Four rubber-sheathed leads, two of 11 mm and two of 6.5 mm, pass down through a hole in a cast aluminium housing. Their upper ends are held on a fixed plate above the housing, so they twist and shift each time the housing swivels, up to 125° either way. Protect them from the hole's edges.

- The hole is Ø90. Round its top is a recess Ø102 and 2 mm deep; take its floor as the datum.
- The hole ends 8 mm below the datum, just above two motors. Nothing may hang lower.
- A groove Ø91.2 runs round the hole from 3 to 6 mm below the datum.
- Fit it by hand from above, without tools or loose fasteners.
- 300 a year.

Acetal is smooth against rubber and springy enough to snap in, and at 300 a year turning it from bar avoids a mould.

The Ø100 flange rests in the recess, and a sleeve, Ø89.9 at the top, lines the hole down to its lower edge. A barb of Ø90.8 catches in the groove. To pass the Ø90 hole it must shrink by 0.8 mm. A 4 mm slit through one side allows that: pinched shut, it takes 4 / π = 1.3 mm off the diameter.

The bore is Ø80, which leaves the leads plenty of room and the sleeve a 5 mm wall. That wall has room for generous radii, 3 mm at the top and 2.5 mm at the bottom, where the leads bend over the edges. The slit is turned toward a side where no lead lies. But nothing keeps the liner from turning in its hole, and the leads shift, so they can come to rub on the slit's edges, which would cut into the rubber if they were left sharp. These edges are therefore rounded to 1 mm, along the bore, over the radii at both ends and across the top of the flange, where the leads also lie. That widens the slit's mouth to 6 mm, still less than the thinnest lead. At the flange's rim the rounding runs out in a 1.2 mm chamfer, level with the floor round the recess.

CAD program (FreeCAD, mm):

```python
"""Cable liner."""

import FreeCAD as App
import Part
from FreeCAD import Vector
from math import sqrt

LOOSE = 0.1
ROOF = 88
WELL_FLOOR = 98
FLOOR_HOLE = 90
LINER_BORE, LINER_FLANGE, LINER_T, LINER_SLIT = 80, 100, 3, 4  # the slit lets it close as it snaps in
LINER_Z, LINER_GRIP, LINER_BARB, LINER_GROOVE = WELL_FLOOR - 2, 3, 0.4, 3  # its seat; a barb snaps into a groove below it
SLIT_ROUND = 1  # on the slit's edges, where the leads can rub; it runs out in the flange's chamfer, which is 0.2 larger

LINER_D, BARB_D, BARB_Z, LINER_END = FLOOR_HOLE - LOOSE, FLOOR_HOLE + 2 * LINER_BARB, -LINER_GRIP - 0.2, ROOF - LINER_Z
BORE_R, FLANGE_R = LINER_BORE / 2, LINER_FLANGE / 2
END_ROUND, TOP_ROUND = 2.5, 3  # on the bore's lower and upper rim
CHAMFER = SLIT_ROUND + 0.2

# Half section: along the underside, up the outside, down the bore
outside = Part.makePolygon([
    Vector(BORE_R + END_ROUND, 0, LINER_END),
    Vector(FLOOR_HOLE / 2 - 0.3, 0, LINER_END),
    Vector(FLOOR_HOLE / 2 - 0.3, 0, -LINER_GRIP - LINER_GROOVE),
    Vector(BARB_D / 2, 0, BARB_Z - 0.6),
    Vector(BARB_D / 2, 0, BARB_Z),
    Vector(LINER_D / 2, 0, BARB_Z),
    Vector(LINER_D / 2, 0, 0),
    Vector(FLANGE_R, 0, 0),
    Vector(FLANGE_R, 0, LINER_T - CHAMFER),
    Vector(FLANGE_R - CHAMFER, 0, LINER_T),
    Vector(BORE_R + TOP_ROUND, 0, LINER_T),
])
k = 1 - sqrt(0.5)  # from a rim's corner to the middle of its arc, per radius
top_arc = Part.Arc(
    Vector(BORE_R + TOP_ROUND, 0, LINER_T),
    Vector(BORE_R + k * TOP_ROUND, 0, LINER_T - k * TOP_ROUND),
    Vector(BORE_R, 0, LINER_T - TOP_ROUND),
).toShape()
bore = Part.LineSegment(
    Vector(BORE_R, 0, LINER_T - TOP_ROUND),
    Vector(BORE_R, 0, LINER_END + END_ROUND),
).toShape()
end_arc = Part.Arc(
    Vector(BORE_R, 0, LINER_END + END_ROUND),
    Vector(BORE_R + k * END_ROUND, 0, LINER_END + k * END_ROUND),
    Vector(BORE_R + END_ROUND, 0, LINER_END),
).toShape()
section = Part.Face(Part.Wire(outside.Edges + [top_arc, bore, end_arc]))

liner = section.revolve(Vector(0, 0, 0), Vector(0, 0, 1), 360)
slit = Part.makeBox(LINER_FLANGE, LINER_SLIT, LINER_T - LINER_END, Vector(0, -LINER_SLIT / 2, LINER_END))
liner = liner.cut(slit)

# From the bore's two edges the rounding runs on over the radii and across both end faces
bore_edges = [e for e in liner.Edges
              if e.CenterOfMass.x < BORE_R and abs(abs(e.CenterOfMass.y) - LINER_SLIT / 2) < 0.01]
liner = liner.makeFillet(SLIT_ROUND, bore_edges)

result = liner
Part.show(result)
```
